Air tubes hang up to 61 mm below the back rail of a workbench, and this panel shields them from knocks. Zero is the middle of the rail's underside; the rail is 30 mm wide and runs between two legs whose inner faces are 675 mm apart. The panel hangs from the rail and must not stand out behind it, because air units are mounted there. Their fittings point forward through the panel: one 11 mm across at x = 110 mm, 30 mm down, and a cluster 47 mm across at x = 205 mm, 40 mm down. Two screws with 16 mm heads must stay reachable through the rail at x = ±60 mm. They lie on the rail's middle line, as do its 3.3 mm pilot holes for the panel's own 4.2 mm tapping screws, at x = ±100 and ±270 mm. It carries only its own weight. Fifty are needed each year.

A light cover with several openings suits 1.5 mm DC01 sheet, laser-cut and folded: the openings cost almost nothing and 50 a year need no die.

The panel is 673 mm long, 1 mm clear of each leg, and 196 mm deep, which covers the tubes. A top flange lies under the rail, with four 4.5 mm holes for tapping screws. The upright face is flush with the rail's back. A 12.75 mm lip folded inward stiffens the free lower edge and turns its cut edge away from hands.

Holes of 16 and 52 mm leave about 2.5 mm round the fittings. Two 18 mm slots, open at the flange's edge, pass the screw heads, so those screws can be reached with the panel in place. The slots end 9 mm behind the rail's middle, which leaves 1 mm round the heads. Slots that ended at 8 mm would be level with the heads, and a head could catch there on its way out.

The model, in FreeCAD:

```python
"""Back apron."""

from math import sqrt

import FreeCAD as App
import Part
from FreeCAD import Vector

BENCH_H = 945
BOARD_T = 35
FRAME_H = BENCH_H - BOARD_T
LEG = 35
LEG_X = 355
RAIL = 30
TOP_RAIL_H = 40
LONG_RAIL = 2 * LEG_X - LEG
APRON_SCREW_X = (-270, -100, 100, 270)
APRON_H, APRON_T, APRON_FLANGE = 196, 1.5, 28
SUPPORT_X = 60
SERVICE_X, SERVICE_Z, SERVICE_HALF, SERVICE_PORT_H, DUMP_HALF = 110, 830, 70, 10, 25
DUMP_X = SERVICE_X + SERVICE_HALF + DUMP_HALF
DOWN = Vector(0, 0, -1)
BACK = Vector(0, 1, 0)


def hole(d, at, way, depth):
    return Part.makeCylinder(d / 2, depth, Vector(*at), way)


def slot(width, a, b, z):
    """The outline of a slot from the round end about a to the square end at b, along -y."""
    r = width / 2
    left, right = Vector(a[0] - r, a[1], z), Vector(a[0] + r, a[1], z)
    arc = Part.Arc(right, Vector(a[0], a[1] + r, z), left).toShape()
    sides = Part.makePolygon([left, Vector(b[0] - r, b[1], z), Vector(b[0] + r, b[1], z), right])
    return Part.Wire([arc] + sides.Edges)


def apron(length, screws, notches=()):
    y, t = RAIL / 2 - APRON_T / 2, APRON_T
    x0 = 1 - length / 2
    inner, outer = 1.5, 1.5 + t
    # centres of the two bends
    bend_y = RAIL / 2 - outer
    top, bottom = -outer, outer - APRON_H

    def line(a, b):
        return Part.LineSegment(Vector(x0, *a), Vector(x0, *b)).toShape()

    def bend(a, b, r, z, side):
        middle = Vector(x0, bend_y + r / sqrt(2), z + side * r / sqrt(2))
        return Part.Arc(Vector(x0, *a), middle, Vector(x0, *b)).toShape()

    flange, lip = y - APRON_FLANGE, y - 12
    back, front = bend_y + outer, bend_y + inner
    section = Part.Wire([
        line((flange, 0), (bend_y, 0)),
        bend((bend_y, 0), (back, top), outer, top, 1),
        line((back, top), (back, bottom)),
        bend((back, bottom), (bend_y, -APRON_H), outer, bottom, -1),
        line((bend_y, -APRON_H), (lip, -APRON_H)),
        line((lip, -APRON_H), (lip, t - APRON_H)),
        line((lip, t - APRON_H), (bend_y, t - APRON_H)),
        bend((bend_y, t - APRON_H), (front, bottom), inner, bottom, -1),
        line((front, bottom), (front, top)),
        bend((front, top), (bend_y, -t), inner, top, 1),
        line((bend_y, -t), (flange, -t)),
        line((flange, -t), (flange, 0)),
    ])
    sheet = Part.Face(section).extrude(Vector(length - 2, 0, 0))
    for x in screws:
        sheet = sheet.cut(hole(4.5, (x, 0, 0), DOWN, t))
    for x in notches:
        sheet = sheet.cut(Part.Face(slot(18, (x, 0), (x, -RAIL), -t)).extrude(Vector(0, 0, t)))
    return sheet


result = apron(LONG_RAIL, APRON_SCREW_X, (-SUPPORT_X, SUPPORT_X))
for d, x, z in ((16, SERVICE_X, SERVICE_Z + SERVICE_PORT_H), (52, DUMP_X, SERVICE_Z)):  # the fittings of service unit and dump valve reach through it
    result = result.cut(hole(d, (x, 0, z - FRAME_H + TOP_RAIL_H), BACK, RAIL))

Part.show(result)
```
